In a pivot turn the ground drags a crawler's track sideways and twists the front of its beam with about 300 N m. This piece closes the beam's front end and leads that twist into the cross tube beside it.

Take the middle of the beam's underside as datum. The beam is 80 mm square. The cross tube's front face is flush with the beam's end, spans heights 40 to 110 and runs inward from 40 mm, or from 25 mm where it laps over the beam's top. A 50 mm square tube passes forward out of the beam, centred at height 80. The hull wall stands 147 mm inward, and a wheel beside the beam reaches height 12 from 45 mm outward on either side. Joints are welded, and 48 are made a year, half of them for the opposite hand.

A flat plate across both front faces does both jobs: it caps the beam and runs on as a wing along the cross tube. The wing is 70 mm high, like that tube, and ends 130 mm from the beam's middle, 17 mm short of the hull.

At 8 mm thick, the wing alone would take 300 N m at 8 × 70² / 6 = 6.5 cm³, or 46 MPa. In 6061-T6, with 115 MPa left beside a weld, that is comfortable.

A 50.3 mm wide notch fits round the tube that passes through. The lower edge rises from 22 to 40 mm on its way to the wing, which clears the wheel. The outline is laser-cut with 3 mm corners, and turning the plate over gives the other hand.

The model, in build123d:

```python
"""Beam nose cap. Origin under the beam's middle; its wing, toward +X, lies on the front of the cross tube."""

from build123d import *

HULL_BOTTOM = 180
TUBE, RAIL_H, TUBE_R = 70, 50, 3
CROSS_Z0 = HULL_BOTTOM + RAIL_H
CROSS_Z1 = CROSS_Z0 + TUBE
TRACK_Y = 475
IDLER_Z = 270
BEAM = 80
BEAM_TOP = 270
BEAM_BOTTOM = BEAM_TOP - BEAM
PLATE_T = 8
WELD_PLAY = 0.3  # of a laser-cut seat on what is welded into it
WING_Y, WING_KNEE, WING_FOOT_Z = 345, 45, 212  # the nose cap runs on along the cross tube, and leads the beam's twist into it
GUIDE = 50

half, wing, gap = BEAM / 2, TRACK_Y - WING_Y, (GUIDE + WELD_PLAY) / 2
floor, top, low, high, foot = (z - BEAM_BOTTOM for z in (IDLER_Z - gap, BEAM_TOP, CROSS_Z0, CROSS_Z1, WING_FOOT_Z))
with BuildPart() as cap:
    with BuildSketch() as outline:
        Polygon((-half, 0), (half, 0), (half, foot), (half + WING_KNEE, low), (wing, low), (wing, high), (gap, high), (gap, floor), (-gap, floor), (-gap, top), (-half, top), align=None)
        fillet(outline.vertices(), TUBE_R)
    extrude(amount=PLATE_T)

result = cap.part
```
